A drone's camera tray is tilted by this wheel, 100 a year, through a 6 mm wide HTD 3M belt from an 18-tooth servo pulley; the servo turns at 720 degrees a second and can stall at 1.5 N m, and the tray should move at about 150 degrees a second. The wheel sits on a flat cheek of the tray, 2 mm thick, round a shaft flange 26 mm across and 9 mm high, and a fixed wall stands 11 mm from the cheek. From that wall a 4 mm pin reaches to 3 mm from the cheek, 30 mm straight below the axis, and the wheel has to stop against it at 27 degrees up and 92 degrees down. Seen from that wall, the wheel turns clockwise as the camera tilts up.

Speed sets the size: 720 / 150 is 4.8, and 88 teeth on 18 give 4.9. That makes a pitch radius of 42 mm. The wheel is 8 mm thick, which carries the 6 mm belt and leaves 3 mm to the fixed wall.

I mill it from acetal, which is light and cuts cleanly. The belt's teeth are round, so each groove is a 2 mm drilled hole, and the rim is then milled through the holes; no gear cutter is needed.

A 26.1 mm hole centres the wheel on the flange, and three M3 threads at 19 mm radius hold it to the cheek. The stop is a curved slot, 5 mm wide, at the pin's radius, with its ends placed for 27 and 92 degrees. At stall the tray sees at most 1.5 × 4.9 = 7.3 N m, so the pin presses with about 245 N on 4 x 5 mm of acetal, or 12 MPa. Five 13 mm holes lighten the part that the slot leaves free.

CAD program (FreeCAD, mm):

```python
"""Tilt wheel."""

import math
import FreeCAD as App
import Part
from FreeCAD import Vector

TILT_STOPS, STOP_PIN, STOP_PIN_R, STOP_SLOT = (27, -92), (4, 16), 30, 5  # up and down: a dowel in the fixed wall runs in a slot of the wheel
BELT_PITCH = 3
WHEEL_TEETH = 88
BELT_PLD = 0.38
WHEEL_T, GROOVE_D, GROOVE_SINK = 8, 2, 0.25
WHEEL_SCREWS, WHEEL_WINDOWS = [(19, a) for a in (90, 225, 315)], (30, (-22.5, 22.5, 67.5, 112.5, 157.5), 13)  # radius, angles, diameter
TRUNNION = [(26, 9), (8.5, 2), (6.005, 6), (5, 11)]  # diameter and length of each step; the bearing's seat is k5


def polar(r, degrees):
    return Vector(r * math.cos(math.radians(degrees)), r * math.sin(math.radians(degrees)), 0)


WHEEL_R = WHEEL_TEETH * BELT_PITCH / (2 * math.pi)


def toothed_rim(pitch_r, teeth):
    rim = Part.makeCylinder(pitch_r - BELT_PLD, WHEEL_T)
    groove = Part.makeCylinder(GROOVE_D / 2, WHEEL_T, Vector(pitch_r - BELT_PLD - GROOVE_SINK, 0, 0))
    return rim.cut([groove.rotated(Vector(0, 0, 0), Vector(0, 0, 1), i * 360 / teeth) for i in range(teeth)])


def wheel_windows():
    r, angles, _ = WHEEL_WINDOWS
    return [polar(r, angle) for angle in angles]


def stop_slot():
    """The angles of the slot's two end centres; the pin stands straight under the axis."""
    spare = math.degrees((STOP_SLOT - STOP_PIN[0]) / 2 / STOP_PIN_R)
    return TILT_STOPS[1] - 90 + spare, TILT_STOPS[0] - 90 - spare


def arc_slot(r, start, end, width):
    inner, outer, middle = r - width / 2, r + width / 2, (start + end) / 2
    start_tip = polar(r, start) + polar(width / 2, start - 90)
    end_tip = polar(r, end) + polar(width / 2, end + 90)
    arcs = [
        Part.Arc(polar(outer, start), polar(outer, middle), polar(outer, end)),
        Part.Arc(polar(outer, end), end_tip, polar(inner, end)),
        Part.Arc(polar(inner, end), polar(inner, middle), polar(inner, start)),
        Part.Arc(polar(inner, start), start_tip, polar(outer, start)),
    ]
    return Part.Face(Part.Wire([arc.toShape() for arc in arcs])).extrude(Vector(0, 0, WHEEL_T))


cuts = [Part.makeCylinder(TRUNNION[0][0] / 2 + 0.05, WHEEL_T)]
cuts += [Part.makeCylinder(1.5, WHEEL_T, polar(*at)) for at in WHEEL_SCREWS]
cuts += [Part.makeCylinder(WHEEL_WINDOWS[2] / 2, WHEEL_T, at) for at in wheel_windows()]
start, end = stop_slot()
cuts.append(arc_slot(STOP_PIN_R, start, end, STOP_SLOT))

wheel = toothed_rim(WHEEL_R, WHEEL_TEETH).cut(cuts)

result = wheel
Part.show(result)
```
